A small energy chain brings air tubes and leads to the top of a robot's moving arm, and it needs something to hold on to.

The arm is a square tube with 8 mm walls and a cavity 34 mm wide. Its top end is your datum. One wall has two 4.5 mm holes on its middle line, 9 and 27 mm below the end, for M4 screws put in from outside. Across its inner face, from 18 to 28 mm below the end, runs a groove 3.8 mm deep: the way in for an M5 screw that holds a guide block. That screw's head juts 2 mm into the cavity from the next wall, and comes within 15 mm of the middle line. The chain's end piece stands above the tube. It lies against a plane 4 mm inside the grooved wall's inner face, and has two holes for M4, 7 mm each side of the middle and 32.5 mm above the tube's end.

The tubes continue down inside the cavity, so leave them room. Chain and lines pull with up to 30 N as the arm starts and stops. Oily air, 30 a year.

A flat strip does it: it lies inside the tube against the wall and sticks out at the top to meet the chain. It is 4 mm thick, which puts its free face in the chain's plane and takes little room from the air tubes.

All four screw holes are tapped M4, so no nuts have to be held inside a narrow tube. The thread is only 4 mm long, one screw diameter. That is sound in steel but poor in aluminium, and settles the material as S235.

The strip is 26 mm wide, which fits the 34 mm cavity and clears the M5 screw's head by 2 mm. It bridges the groove and bars the way to that screw, which is therefore tightened first. It reaches from 37 mm below the tube's end to 45 mm above it. Even if the full 30 N acted across the strip at the chain's holes, the bending stress at the tube's end would be 30 x 32.5/(26 x 4²/6) = 14 MPa.

The outline is laser-cut with 3 mm corners, the holes are drilled and tapped in a jig, and zinc keeps rust away.

The model, in CadQuery:

```python
"""Chain lug. The tube's top end is at z = 915; x = 0 is the free face, toward the chain, and x = 4 lies against the tube's wall."""

import cadquery as cq


def grid(us, vs):
    return [(u, v) for u in us for v in vs]


def pair(gap, middle=0):
    return (middle - gap / 2, middle + gap / 2)


CHAIN_LUG_W, CHAIN_LUG_T, CHAIN_LUG_Z, CHAIN_LUG_SCREWS = 26, 4, (878, 960), grid((0,), (888, 906))
SMALL_LINK = dict(pitch=35, screw=4, holes=pair(14))
LIFT_CHAIN = dict(SMALL_LINK, moving=705, plane_z=260)
LUG_CHAIN_HOLES = grid(SMALL_LINK["holes"], (LIFT_CHAIN["plane_z"] + LIFT_CHAIN["moving"] - LIFT_CHAIN["pitch"] / 2,))

result = (
    cq.Workplane("YZ")
    .moveTo(0, sum(CHAIN_LUG_Z) / 2)
    .rect(CHAIN_LUG_W, CHAIN_LUG_Z[1] - CHAIN_LUG_Z[0])
    .extrude(CHAIN_LUG_T)
    .edges("|X")
    .fillet(3)
    .pushPoints(CHAIN_LUG_SCREWS + LUG_CHAIN_HOLES)
    .circle(SMALL_LINK["screw"] / 2)
    .cutThruAll()
)
```
